Lid over the vacuum connection of a wafer aligner's spindle, removed when the tube is serviced. Needed: 300 a year, for clean-room use.

Datum: chuck axis, and the seat on which the lid lies; mm.
- The seat is x 38–69.5, y 14–46, and 2 below the deck's top; its corners at x 38 have R4.
- M3 threads at x 43 and 64.5, y 19 and 41.
- Nothing may stand above the deck: a slide passes 1 over it.
- Brass fittings run under the lid, straight out from the chuck axis at 33° to x. Their axis is 3.5 below the seat. They are Ø7 from radius 38 to 46, then hexagons 7 across flats to radius 55, which may stop at any angle.
- No load but a finger's pressure.

The fittings decide this part. A 7 mm hexagon is 8.1 mm over its corners, so a corner can stand 4.04 mm above the axis, 0.54 mm higher than the seat. A flat lid would rock on it.

The lid fills the 2 mm seat and has a groove 1 mm deep in its underside, along the fittings' line. That clears the worst corner by 0.46 mm and leaves 1 mm of metal above. The groove is 8 mm wide and passes the nearest screw hole with 1.8 mm between them.

The blank is laser cut from 2 mm aluminium 5052, then grooved on the mill, countersunk, tumbled and anodised. Four countersunk screws keep the top flush for the slide. The outline is 0.3 mm smaller than the seat on each side, so the lid drops in and lifts out easily.

The part in CadQuery (millimetres):

```python
"""Access plate. Origin: the middle of its underside, which lies on the seat at x 53.75, y 30 from the chuck axis."""

import math
import cadquery as cq

CLEAR = {2: 2.4, 2.5: 2.9, 3: 3.4, 4: 4.5}
CORNER_R = 4  # inside corners of milled pockets


def grid(xs, ys):
    return [(x, y) for x in xs for y in ys]


def polar(radius, angle):
    return (radius * math.cos(math.radians(angle)), radius * math.sin(math.radians(angle)))


def shifted(points, dx, dy=0):
    return [(x + dx, y + dy) for x, y in points]


RECESS_X = (69.5, 182)
RECESS_Y = (-39.5, 46)
ACCESS_X, ACCESS_Y = (38, RECESS_X[0]), (14, RECESS_Y[1])
ACCESS_T = 2
ACCESS_GROOVE_W, ACCESS_GROOVE_DEPTH = 8, 1  # in the plate's underside: clears the hexagons of the vacuum fittings at any angle
ACCESS_SCREWS = grid((43, 64.5), (19, 41))
COVER_PLAY = 0.3
PORT_ANGLE = 33
PORT_WAY = [polar(30, PORT_ANGLE), polar(60, PORT_ANGLE)]
ACCESS_MID = (sum(ACCESS_X) / 2, sum(ACCESS_Y) / 2)
ACCESS_GROOVE = shifted(PORT_WAY, -ACCESS_MID[0], -ACCESS_MID[1])


def channel(points, width, depth):
    """A groove with round ends along straight runs."""
    a, b = points
    return (
        cq.Workplane("XY")
        .center((a[0] + b[0]) / 2, (a[1] + b[1]) / 2)
        .slot2D(math.dist(a, b) + width, width, PORT_ANGLE)
        .extrude(depth)
    )


def access_blank():
    width, length = [hi - lo - 2 * COVER_PLAY for lo, hi in (ACCESS_X, ACCESS_Y)]
    return (
        cq.Workplane("XY")
        .rect(width, length)
        .extrude(ACCESS_T)
        .edges("|Z")
        .fillet(CORNER_R)
        .faces(">Z")
        .workplane(origin=(0, 0, ACCESS_T))
        .pushPoints(shifted(ACCESS_SCREWS, -ACCESS_MID[0], -ACCESS_MID[1]))
        .cskHole(CLEAR[3], 5.6, 90)
    )


result = access_blank().cut(channel(ACCESS_GROOVE, ACCESS_GROOVE_W, ACCESS_GROOVE_DEPTH))
```
